A removable cover meets a fixed shell edge to edge on an underwater vehicle. Eight of these a year sit under the joint, fixed to the shell, and give the cover's screws something to hold.

Datum: x across the joint, toward the shell, with the joint's middle at 0; z outward from the skin's inside.
- Both skins are 3 mm ASA, curved along the joint to radii above 90. The gap between them is 1.5.
- The cover has a 4.8 hole at x -9 for an M4 x 10 screw. The shell has the same hole at x 9, free for locating.
- The screw needs a thread that survives frequent use.
- A push on the cover puts up to 290 N on each screw, along the skin.
- Behind the skin there is room for 12 mm.
- The curve differs a little from place to place, and one part must fit all eight.

Eight small pieces with a curved back suit powder printing in PA12, which bonds well enough and doesn't corrode. Each is 30 x 24 x 9, half under the shell and half under the cover.

The back is rounded to a radius of 90 along the joint. It touches the skin along its middle, and the adhesive fills the slight gap toward the sides, so one shape serves all eight places. The bond under the shell is about 24 x 14 = 336 mm2, so 290 N is 0.9 MPa on average. A push along the joint also twists the bond, as the screw is 17 from its middle: 290 x 17 = 4930 N mm, which brings the corners next to the joint to about 3.7 MPa. That takes a structural methacrylate adhesive on roughened faces.

A 4.5 peg, 2.5 high, drops into the shell's 4.8 hole and places the tab while the adhesive sets, without standing proud of the 3 mm skin. The tab can still turn about the peg, so the cover is screwed on meanwhile to hold it in line. On the other side a 5.6 mm hole runs right through for a heat-set M4 brass insert, 8 long. A 5 mm hole would be 0.6 too tight for the usual insert of that size. If the insert's maker states another hole, that size is set before the tabs are printed. The 5.6 hole leaves 3.2 of wall at the end. The screw passes 3 of skin and engages 7. The corners have a radius of 3.

The part in CadQuery (millimetres):

```python
"""Bow tab."""

import cadquery as cq

INSERT_D = 5.6  # the hole that the usual M4 heat-set insert, 8 long, is melted into
BOW_TAB, BOW_TAB_R, BOW_TAB_CORNER = (30, 24, 9), 90, 3  # length, width and thickness; bonded under the shell's edge, its back a little rounder than the skin
BOW_SCREW = (-9, 0, 0)
BOW_PEG = (9, 0, 0)
BOW_PEG_D = 4.5
BOW_PEG_HIGH = 2.5

length, wide, thick = BOW_TAB

back = (
    cq.Workplane("YZ", origin=(-length, 0, -BOW_TAB_R))
    .circle(BOW_TAB_R)
    .extrude(2 * length)
)
peg = (
    cq.Workplane("XY", origin=(BOW_PEG[0], BOW_PEG[1], -thick / 2))
    .circle(BOW_PEG_D / 2)
    .extrude(thick / 2 + BOW_PEG_HIGH)
    .faces(">Z")
    .chamfer(0.5)
)
screw_hole = cq.Workplane("XY", origin=BOW_SCREW).circle(INSERT_D / 2).extrude(-thick)

result = (
    cq.Workplane("XY")
    .rect(length, wide)
    .extrude(-thick)
    .edges("|Z")
    .fillet(BOW_TAB_CORNER)
    .intersect(back)
    .union(peg)
    .cut(screw_hole)
)
```
